Four aluminium tubes, 10 mm outside, form the cross under a camera drone, and this piece joins them at the crossing. Seen from above, their axes lie in one plane at 45.5° either side of forward and 45.5° either side of aft, and the tubes begin 8.3 to 8.4 mm from the crossing point. The pod stands on four dampers, each held by an upright M3 screw through a tube 50 mm from the crossing; the dampers' washers rest 7 mm above the tubes' axes. In hover each tube lifts up to 4.6 N at its far end (up to 37 N in a landing), 362 mm out in front and 211 mm behind, while the front dampers press down with 14 N and the rear ones pull up with 6 N. An aerial cable enters each rear tube from above through a 4 mm hole, 61 mm out. Outdoor use; 250 a year.

The hub has to hold four tubes at odd angles and pass the pod's load into them. At 250 a year, sintered PA12 makes four blind sockets in one piece without a tool.

Each socket runs from 7.5 to 70 mm, so nearly 62 mm of tube is held, and the M3 screw crosses hub and tube and backs up the glue. The bore is 10.4 mm, which leaves 0.2 mm all round for epoxy. Starting the bores at 7.5 mm keeps about 3 mm of nylon between neighbouring corners.

A front tube bends most near the damper: 4.6 × 312 = 1,440 N·mm in hover, and 37 × 312 = 11,500 N·mm in a landing. So the 13 mm sockets are deepened there into spokes 14.5 mm high, which run just past the screws. Their flat tops, 7 mm above the axes, seat the washers. Farther out only the round socket remains, with a 14.5 mm collar at its mouth and a countersink to lead the tube in. The rear sockets have the 4 mm cable holes.

The model, in CadQuery:

```python
"""Cross hub. Four sockets, deepened to spokes between the dampers, where the arms' bending is greatest."""

import math
import cadquery as cq

PITCH = 208  # from motor to motor
REAR_TRACK = 248  # between the rear motors
VEE = 15  # each rail against the centre line
RIGHT, LEFT = -1, 1
SIDES = (RIGHT, LEFT)
RAIL_Z = 37
BOND = 0.4
CLAMP_AT = PITCH  # midway between two motors
ARM_D = 10
SOCKET_D, SOCKET_L, SOCKET_FLOOR, COLLAR_D, COLLAR_L = 13, 70, 7.5, 14.5, 4
DAMPER_AT = 50
PAD_UP, PAD_DOWN, SPOKE_W = 7, 7.5, 11
COAX_HOLE, COAX_AT = 4, 61
M3_FREE = 3.3


def sin(degrees):
    return math.sin(math.radians(degrees))


def cos(degrees):
    return math.cos(math.radians(degrees))


RAIL = {
    side: cq.Location((0, side * (REAR_TRACK / 2 + 1.5 * PITCH * sin(VEE)), RAIL_Z), (0, 0, side * VEE))
    for side in SIDES
}
FRONT_EYE = (RAIL[LEFT] * cq.Location((CLAMP_AT, 0, 0))).toTuple()[0]
REAR_EYE = (RAIL[RIGHT] * cq.Location((-CLAMP_AT, 0, 0))).toTuple()[0]
ARM_ANGLE = math.degrees(math.atan2(FRONT_EYE[1] - REAR_EYE[1], FRONT_EYE[0] - REAR_EYE[0]))
ARM_ANGLES = [side * angle for angle in (ARM_ANGLE, 180 - ARM_ANGLE) for side in SIDES]


def across(angle, distance):
    """Workplane square to an arm, at a distance from the centre, facing outwards."""
    x, y = cos(angle), sin(angle)
    return cq.Workplane(cq.Plane((distance * x, distance * y, 0), (0, 0, 1), (x, y, 0)))


def on_arms(distance, angles):
    return [(distance * cos(angle), distance * sin(angle)) for angle in angles]


hub = cq.Workplane("XY", origin=(0, 0, -PAD_DOWN)).circle(SPOKE_W).extrude(PAD_UP + PAD_DOWN)
for angle in ARM_ANGLES:
    spoke = (
        cq.Workplane("XY", origin=(DAMPER_AT / 2 * cos(angle), DAMPER_AT / 2 * sin(angle), -PAD_DOWN))
        .slot2D(DAMPER_AT + SPOKE_W, SPOKE_W, angle)
        .extrude(PAD_UP + PAD_DOWN)
    )
    hub = hub.union(spoke)
for angle in ARM_ANGLES:
    socket = across(angle, 0).circle(SOCKET_D / 2).extrude(SOCKET_L)
    collar = across(angle, SOCKET_L).circle(COLLAR_D / 2).extrude(-COLLAR_L)
    hub = hub.union(socket).union(collar)

hub = hub.cut(
    cq.Workplane("XY", origin=(0, 0, -PAD_DOWN))
    .pushPoints(on_arms(DAMPER_AT, ARM_ANGLES))
    .circle(M3_FREE / 2)
    .extrude(PAD_UP + PAD_DOWN)
)
for angle in ARM_ANGLES:
    hub = hub.copyWorkplane(across(angle, SOCKET_L)).cskHole(
        ARM_D + BOND, ARM_D + BOND + 1, 90, depth=SOCKET_L - SOCKET_FLOOR
    )
hub = hub.cut(
    cq.Workplane("XY")
    .pushPoints(on_arms(COAX_AT, [angle for angle in ARM_ANGLES if abs(angle) > 90]))
    .circle(COAX_HOLE / 2)
    .extrude(SOCKET_D)
)

result = hub
```
